Design the lower bearing housing for a swinging arm that lifts a car by its tyre. The datum is the pivot axis where it meets the machined seat below.

The seat has a 64 mm bore and M8 threads at (±32, 32) and (±46, −70). The last, at (46, −70), takes a long screw from above, through a post that stands on the housing. On the mirrored arm the seat's pattern is mirrored too.

The bearing is a spherical plain one, 35 × 55 mm. Its inner ring runs from 0 to 25 mm above the seat, and its outer ring from 2.5 to 22.5 mm. The arm sweeps past 27 mm up.

The car's weight alone loads it with 17.5 kN radially and 3.7 kN downward. Room round the axis: 59 mm toward the gearing, 58 mm opposite, 109 mm toward −y. Wet grit gets in. We build 400 a year.

The arm's underside at 27 mm sets the height: 25 mm leaves a 2 mm gap. The block is milled from C45 and zinc-plated against the wet.

The bearing drops into a 55.02 mm seat from above and rests on a shoulder 2.5 mm up, which takes the 3.7 kN. Radial pressure is 17,500 / (55 × 20) = 16 MPa. A 47 mm relief below keeps the inner ring free, and a 6 mm hole drains it.

Below, a 63.96 mm spigot, 5 mm long, passes the side load into the bore, so the screws only clamp. Outside, a 57 mm radius leaves 29 mm of steel round the bearing, and a straight-sided tail reaches 86 mm back to the rear screws.

All four holes are counterbored alike and lie symmetrically, so one block turned half round serves the mirrored arm too.

The model, in CadQuery:

```python
"""Pivot block."""

import cadquery as cq

GROUND = 18
LEAD_IN = 0.5
BASE_T = 4
FLOOR = GROUND + 1 + BASE_T
BED_T = 12
BED_SKIM = 2
BED_TOP = FLOOR + BED_T
BED_SEAT = BED_TOP - BED_SKIM
ARM_Z = 60
PIVOT_BEARING = (35, 55, 25, 20)
PIVOT_RELIEF = 47
PIVOT_DRAIN = 6
PIN_COLLAR_T = 2
SLIP = 0.02  # the play of a ring or gear that is pushed on by hand
HOUSING_R = 57
BLOCK_BACK = 86
HOUSING_GAP = 2
BLOCK_T = ARM_Z - HOUSING_GAP - BED_SEAT
SPIGOT_D, SPIGOT_H = 64, 5
STOP_POST_AT = (46, -70)
BLOCK_SCREWS = [(-32, 32), (32, 32), (-STOP_POST_AT[0], STOP_POST_AT[1])]
CLEARANCE = {3: 3.4, 4: 4.5, 5: 5.5, 6: 6.6, 8: 9, 10: 11}
COUNTERBORE = {4: 8, 5: 10, 6: 11, 8: 14.5, 10: 17.5}


def seat(z, d, depth, behind_d, behind_depth):
    """A reamed or bored seat with its lead-in, and the diameter and depth of what lies behind its shoulder."""
    return (
        cq.Workplane("XZ", origin=(0, 0, z))
        .polyline([
            (0, 0),
            (d / 2 + LEAD_IN, 0),
            (d / 2, -LEAD_IN),
            (d / 2, -depth),
            (behind_d / 2, -depth),
            (behind_d / 2, -behind_depth),
            (0, -behind_depth),
        ])
        .close()
        .revolve(360, (0, 0), (0, 1))
    )


PIVOT_SEAT, PIVOT_SHOULDER = PIVOT_BEARING[1] + SLIP, (PIVOT_BEARING[2] + PIVOT_BEARING[3]) / 2 - HOUSING_GAP

spigot = cq.Workplane("XY").circle((SPIGOT_D - 0.04) / 2).extrude(-SPIGOT_H)
pivot_seat = seat(
    BLOCK_T,
    PIVOT_SEAT,
    PIVOT_SHOULDER + PIN_COLLAR_T,
    PIVOT_RELIEF,
    PIVOT_BEARING[2] + PIN_COLLAR_T - HOUSING_GAP + 1,
)

result = (
    cq.Workplane("XY")
    .moveTo(-HOUSING_R, 0)
    .lineTo(-HOUSING_R, -BLOCK_BACK)
    .lineTo(HOUSING_R, -BLOCK_BACK)
    .lineTo(HOUSING_R, 0)
    .threePointArc((0, HOUSING_R), (-HOUSING_R, 0))
    .close()
    .extrude(BLOCK_T)
    .edges("|Z").edges("<Y").fillet(3)
    .union(spigot)
    .cut(pivot_seat)
    .faces(">Z").workplane(origin=(0, 0, BLOCK_T))
    .pushPoints(BLOCK_SCREWS + [STOP_POST_AT])
    .cboreHole(CLEARANCE[8], COUNTERBORE[8], 9)
    .faces(">Z").workplane(origin=(0, 0, BLOCK_T))
    .hole(PIVOT_DRAIN)
)
```
